- A drone's carbon landing leg is held at its top, where its thin wall needs backing from inside. This part gives it.
- Leg tube: 25 mm outside, 22 mm inside; datum at its top end.
- Socket: grips the outside of the tube over the first 38 mm.
- Cross bolt: M4, through a 4.1 mm hole in the tube, 19 mm from the datum.
- Load: 522 N vertical at the foot, 683 mm down a tube that leans 12 degrees.
- It must stay in place for the leg's life, through rain and landing shocks.
- Quantity: 240 a year.

At the socket's mouth the leg bends by 522 N x 645 mm x sin 12° = 70 N m, and the bolt also squeezes the tube. A 1.5 mm carbon wall could crush at either place.

I turn a sleeve from 6061 that measures 21.9 mm once anodised, which leaves 0.05 mm all round for glue. It is 80 mm long, so it runs 42 mm past the mouth, and the change from backed to bare tube lies away from the socket's edge. There the moment is still 65 N m, or 107 MPa in the tube alone, so the bare carbon must carry nearly the full load.

A 16 mm bore leaves a wall of nearly 3 mm and takes out over half of a solid plug's weight. The 4.1 mm cross hole lines up with the tube's. Chamfers of 0.5 mm help the sleeve in without scraping off the glue.

The sleeve has to stay in place through rain. Bare aluminium corrodes against wet carbon, and 0.05 mm of glue won't surely keep them apart, least of all at the cross hole; the rust of the aluminium then lifts the glue. So I have it anodised all over after drilling, 0.015 mm thick and left unsealed so that the glue grips; all sizes hold with this coat on. The rack holds the sleeve by its bore, where the bare contact mark lies clear of the carbon. Epoxy fills the whole joint and coats the cut edges of the cross hole. The bolt has only 0.05 mm to spare all round, so a waxed 4 mm pin stays in the hole until the epoxy sets; drilling the hole clear afterwards would bare the metal again. The bolt then goes in wet with sealant, which keeps water out of the hole even if the thread rubs through so thin a film.

The model, in FreeCAD:

```python
"""Leg insert. z runs down from the top of the leg. Anodised all over after drilling; the sizes hold with the coat on."""

import FreeCAD as App
import Part
from FreeCAD import Vector

LEAD_IN = 0.5
LEG_BORE = 22
SOCKET_FLOOR = 5
SOCKET_BOLT = 24
TUBE_PLAY = 0.1
LEG_BOLT_HOLE = 4.1
INSERT_D, INSERT_BORE, INSERT_LENGTH = LEG_BORE - TUBE_PLAY, 16, 80  # backs the leg's wall in its socket

part = Part.makeCylinder(INSERT_D / 2, INSERT_LENGTH)
part = part.makeChamfer(LEAD_IN, [e for e in part.Edges if isinstance(e.Curve, Part.Circle)])
bore = Part.makeCylinder(INSERT_BORE / 2, INSERT_LENGTH)
bolt_hole = Part.makeCylinder(
    LEG_BOLT_HOLE / 2,
    INSERT_D + 2,
    Vector(0, -INSERT_D / 2 - 1, SOCKET_BOLT - SOCKET_FLOOR),
    Vector(0, 1, 0),
)

result = part.cut(bore).cut(bolt_hole)
Part.show(result)
```
